The live anode of an ion pump is a block of 21 thin steel tubes lying side by side, each 20 mm across and 27 mm long, seven wide and three high. One of these parts at each end ties tubes together and hangs the block on ceramic standoffs. Yearly quantity: 800.

Datum: the centre of the block's end face, 140 mm from the opposite end. Two standoffs meet the part there, 10 mm above and below centre. They have 9 mm shoulders and spigots 4.8 mm across and 2.5 mm long. On one of the two parts, the foot of a contact spring, 16 x 8 mm, is spot welded on top of the block, from 28.4 to 44.4 mm in from the end face. It brings a bending moment of about 150 N·mm.

The whole anode weighs about 0.17 kg and is at 7 kV in ultra-high vacuum. The tubes' diameters add up with some scatter.

Welded tubes do not add up to an exact size, so a frame round all of them would fit badly. An angle laid on one upper corner fits whatever the block measures.

It is 0.91 mm 304L, laser cut, bent once and spot welded to the tubes, the same metal on both sides.

Both legs are 56 mm long. Each reaches about 5 mm past the crown of the third tube, so the strap ties the three end tubes and three of the top row. The top leg also gives the spring's foot a flat place to be welded.

The strap is 20 mm wide, inside the tubes' 27 mm length, so it stays back from whatever faces their open ends. Two 5 mm holes take the standoffs' spigots with 0.2 mm of play. They lie between neighbouring tubes, where the spigots' ends have room behind the sheet.

The model, in build123d:

```python
"""Anode strap. One on each upper corner of the welded cells, so it fits whatever their tubes add up to.

The origin is the middle of the block, z up; the datum, the centre of the end face, lies at x = 70.
"""

from build123d import *

CELL_D = 20
COLUMNS = 7
ROWS = 3
STRAP_W, STRAP_LEG, STRAP_T, STRAP_R = 20, 56, 0.91, 1.6
SPIGOT_HOLE = 5
ANODE_L, ANODE_H = COLUMNS * CELL_D, ROWS * CELL_D
STRAP_X = ANODE_L / 2 + STRAP_T


def channel(width, depth, t, r):
    """Section of a bent U: the outside of its web on x = 0, its legs toward -x."""
    with BuildSketch() as section:
        with Locations((-depth, 0)):
            RectangleRounded(2 * depth, width, r + t)
            RectangleRounded(2 * (depth - t), width - 2 * t, r, mode=Mode.SUBTRACT)
        Rectangle(depth, width, align=(Align.MAX, Align.CENTER), mode=Mode.INTERSECT)
    return section.sketch


def corner(height, depth, t, r):
    """Section of a bent L: its outside corner on the origin, its legs toward -y and -x."""
    with BuildSketch() as section:
        with Locations((0, -height)):
            add(channel(2 * height, depth, t, r))
        Rectangle(depth, height, align=Align.MAX, mode=Mode.INTERSECT)
    return section.sketch


with BuildPart() as p:
    with BuildSketch(Plane.XZ), Locations((STRAP_X, ANODE_H / 2 + STRAP_T)):
        add(corner(STRAP_LEG, STRAP_LEG, STRAP_T, STRAP_R))
    extrude(amount=STRAP_W / 2, both=True)
    with Locations(Plane.YZ.offset(STRAP_X)), GridLocations(0, CELL_D, 1, ROWS - 1):
        Hole(SPIGOT_HOLE / 2)

result = p.part
```
